Joins a moulded plastic wheel to a gear motor's shaft on a small rover. Distances are in mm outward from the gearbox's mounting face.
- Shaft: 6 diameter, ending at 27, with a flat (5.5 across) from 6.5 on.
- The gearbox's boss ends at 5 and must not be touched.
- The wheel's hub, 18 diameter, begins at 13.7. The wheel's middle lies at 36.7, and it must never work loose from this piece.
- Torque to 0.9 N m both ways; 40 N bumps at the wheel's middle.
- The wheel comes off with a hex key, reached from the side between 5 and 13.7, and goes back to the same place without measuring.
- 2,400 a year.

A screw thread that is undone at every wheel change would not last in plastic, so the shaft gets a metal bush: 6061-T6, turned from bar.

The collar is 18 mm across and 8 mm long. It fills the space beside the wheel but stays 0.7 mm clear of the boss. One M4 set screw crosses it on to the shaft's flat, with almost 6 mm of wall to thread into.

The wheel is moulded round a 12 mm spigot, 23.5 mm long, with a diamond knurl of 0.8 mm pitch along it. Only the knurl keeps the wheel from sliding off outward, and a straight one would not. The model shows the spigot smooth and gives the knurl as a note at its diameter. Peak torque gives 900/6 = 150 N at the spigot's surface, only 0.17 MPa over 886 mm². A 40 N bump straight outward would put 40/886 = 0.045 MPa on the plastic in the knurl. Bumps act at the wheel's middle, 11.25 mm beyond the spigot's own, so they press hardest at its outer end: 40/(12 × 23.5) × (1 + 6 × 11.25/23.5) = 0.55 MPa, which the plastic bears easily.

The bore is 6.1 mm and 21.3 mm deep, then runs on at 4 mm. The shaft's end stops on that step, which sets the wheel's place every time. A 0.4 mm fillet, the tool's own nose radius, joins collar and spigot.

The model, in CadQuery:

```python
"""Hub bush. z points outward, from 0 at the hub's inner end, 13.7 from the gearbox's face. The collar lies below, the spigot above, drawn without its knurl."""

import cadquery as cq

TRACK = 222
WHEEL_W = 40
WHEEL_IN = (TRACK - WHEEL_W) / 2  # from the middle plane to a wheel's inner face
SHEET = 1.2
BODY_W = 151
SHAFT_L = 27
MOTOR_FACE = BODY_W / 2 - SHEET
HUB_D = 18
HUB_OUT = 3  # stands out of the inner face
BORE_D = 6.1  # for a 6 mm shaft
COLLAR_L = 8
SPIGOT_D = 12  # over the crests of a diamond knurl, 0.8 mm pitch, that keeps the wheel from turning and sliding off
SPIGOT_L = 23.5
BUSH_CHAMFER = 0.5
BUSH_FILLET = 0.4  # the turning tool's nose
SET_SCREW = (4, 6)
BORE_DEPTH = MOTOR_FACE + SHAFT_L - (WHEEL_IN - HUB_OUT - COLLAR_L)  # the shaft's end stops on its floor, with the collar clear of the gearbox
PILOT_D = 4  # runs on from there

bush = (
    cq.Workplane("XY")
    .circle(HUB_D / 2)
    .extrude(-COLLAR_L)
    .faces(">Z")
    .workplane()
    .circle(SPIGOT_D / 2)
    .extrude(SPIGOT_L)
    .edges(cq.selectors.RadiusNthSelector(0))
    .edges("<Z")
    .fillet(BUSH_FILLET)
    .faces("<Z")
    .workplane()
    .hole(BORE_D, BORE_DEPTH)
    .edges("<Z or >Z")
    .chamfer(BUSH_CHAMFER)
    .faces(">Z")
    .workplane()
    .hole(PILOT_D)
)

set_screw = (
    cq.Workplane("XZ", origin=(0, 0, -COLLAR_L / 2))
    .circle(SET_SCREW[0] / 2)
    .extrude(-HUB_D)
)

result = bush.cut(set_screw)
```
